Three motor wires, each 3 mm thick and lying side by side, leave a drone's arm at both ends. The arm is an aluminium tube, 20 mm outside and 18 mm inside, with a sawn edge that would cut their insulation as the aircraft shakes. Please design the guard for that edge. Measured from the tube's end, an M3 screw comes in radially 8 mm along; its tip stops 7 mm from the tube's axis and should keep the guard in. The tube, with the guard on, is pushed endways into close-fitting 20 mm clamps. Temperatures run from −20 to 40 °C. Eight per aircraft makes 24,000 a year.

Acetal is slippery and tough, which suits wires that rub, and 24,000 a year suits moulding.

The body is 17.7 mm across, a loose fit in the 18 mm tube, and 20 mm long. Three wires side by side take about 9 mm, so the bore is 10 mm at its narrowest. From there it flares 6° toward both ends, so that a core can draw out each way. Left at that, each mouth would end in a sharp 96° corner, on which the shaking wires would rub, so both corners are rounded to a 1 mm radius.

A groove round the body, 4 mm wide and 13 mm across, lies 8 mm from the tube's end. The screw's tip stands in it with 0.5 mm to spare below, at any turn of the plug. A 1.5 mm rim covers the sawn edge. Its 1 mm chamfer leads the tube into the clamps. The rim is 19.8 mm across: if it were as wide as the tube, 20 mm, a moulding only 0.1 mm over size would jam in them. The tube's outer corner therefore stands 0.1 mm proud of the rim, and 0.25 mm where the loose body lies to one side. The tube's designer is asked to break that corner by 0.3 mm, so that it follows.

The part in CadQuery (millimetres):

```python
"""Tube plug."""

from math import radians, tan
import cadquery as cq

DRAFT = 1
TUBE_D = 20
KEY_IN = 8
PLUG_D, PLUG_L, PLUG_BORE, PLUG_RIM, PLUG_GROOVE_D, PLUG_GROOVE_W, PLUG_LEAD, PLUG_FLARE = 17.7, 20, 10, 1.5, 13, 4, 1, 6
RIM_PLAY, PLUG_MOUTH_R = 0.2, 1  # the rim is this much narrower than the tube and its clamps


def lean(length, angle=DRAFT):
    return length * tan(radians(angle))


r, rim, bore, near, far = PLUG_D / 2, (TUBE_D - RIM_PLAY) / 2, PLUG_BORE / 2, KEY_IN - PLUG_GROOVE_W / 2, KEY_IN + PLUG_GROOVE_W / 2
plug = (  # keeps the wires off the tube's edge, and leads the tube into its clamps
    cq.Workplane("XZ")
    .polyline([(bore + lean(KEY_IN + PLUG_RIM, PLUG_FLARE), -PLUG_RIM), (rim - PLUG_LEAD, -PLUG_RIM), (rim, PLUG_LEAD - PLUG_RIM), (rim, 0), (r, 0), (r, near),
               (PLUG_GROOVE_D / 2, near), (PLUG_GROOVE_D / 2, far), (r, far), (r, PLUG_L - PLUG_LEAD), (r - PLUG_LEAD, PLUG_L),
               (bore + lean(PLUG_L - KEY_IN, PLUG_FLARE), PLUG_L), (bore, KEY_IN)])
    .close()
    .revolve(360, (0, 0, 0), (0, 1, 0))
    .faces("<Z or >Z")
    .edges("%CIRCLE")
    .filter(lambda e: e.radius() < PLUG_GROOVE_D / 2)
    .fillet(PLUG_MOUTH_R)  # the wires rub on both mouths
)

result = plug
```
